When a keyless drill chuck is tightened, its nut pushes rearward through a ring of balls. This part is the rear track of that bearing and passes the force to the chuck's body. Heights run forward from the body's flange, on which the part rests.

- Flange: flat, 32.5 mm across. A spigot, 28.64 mm in diameter and 1.6 mm high, centres the part.
- Balls: 28 of 2.5 mm, on a 31.8 mm circle, centres 2.6 mm high. The line of force leans 20° from the axis, so each ball bears on the inner side of its track.
- Ball cage: its rear face is at 1.9 mm and must not rub.
- A sleeve turns round the part, bore 36.4 mm.
- Load: 4.35 kN, greased, at hand speed.
- Needed: 200,000 a year.

Each ball presses on a small spot with 4,350 / (28 x cos 20°) = 165 N, so the track must be hard and smooth. I turn the washer from 100Cr6 tube in one chucking, harden it, and grind its back, bore and race.

The race has a radius of 1.35 mm, slightly more than the ball's 1.25 mm, which spreads the contact without wedging the ball. It rises only on the inner side, where the force leans. Outward it runs off flat to the 34 mm rim, so the grinding wheel can reach it.

The washer is 1.34 mm thick at the bottom of the race and 1.74 mm at the inner lip, which leaves 0.16 mm to the cage. The 28.7 mm bore slips over the spigot with 0.06 mm of play, and a 0.3 mm chamfer clears the corner at its foot.

CAD program (FreeCAD, mm):

```python
"""Thrust washer. Heights here run from the rear face of the chuck's body; the flange on which the washer rests is at 23.7."""

import FreeCAD as App
import Part
from FreeCAD import Vector
from math import cos, radians, sin

BALL_D = 2.5
BALL_R = 15.9
BALL_Z = 26.3
RACE_R, RACE_SPAN, CONTACT = 1.35, 45, 20  # angles from the axis
WASHER_Z, WASHER_D, WASHER_BORE = 23.7, 34, 28.7
EDGE = 0.3


def race(side, radius=RACE_R):
    """Pole, middle and lip of a race's arc, each (r, z); side is -1 for the washer and 1 for the nut."""
    toward = lambda angle: Vector(sin(radians(angle)), 0, cos(radians(angle))) * side
    centre = Vector(BALL_R, 0, BALL_Z) - toward(CONTACT) * (RACE_R - BALL_D / 2)
    return [centre + toward(angle) * radius for angle in (0, RACE_SPAN / 2, RACE_SPAN)]


(pole, middle, lip), bore = race(-1), WASHER_BORE / 2
outline = Part.makePolygon([
    lip,
    Vector(bore, 0, lip.z),
    Vector(bore, 0, WASHER_Z + EDGE),
    Vector(bore + EDGE, 0, WASHER_Z),
    Vector(WASHER_D / 2, 0, WASHER_Z),
    Vector(WASHER_D / 2, 0, pole.z),
    pole,
])
groove = Part.Arc(pole, middle, lip).toShape()
profile = Part.Face(Part.Wire(outline.Edges + [groove]))
result = profile.revolve(Vector(0, 0, 0), Vector(0, 0, 1), 360)
Part.show(result)
```
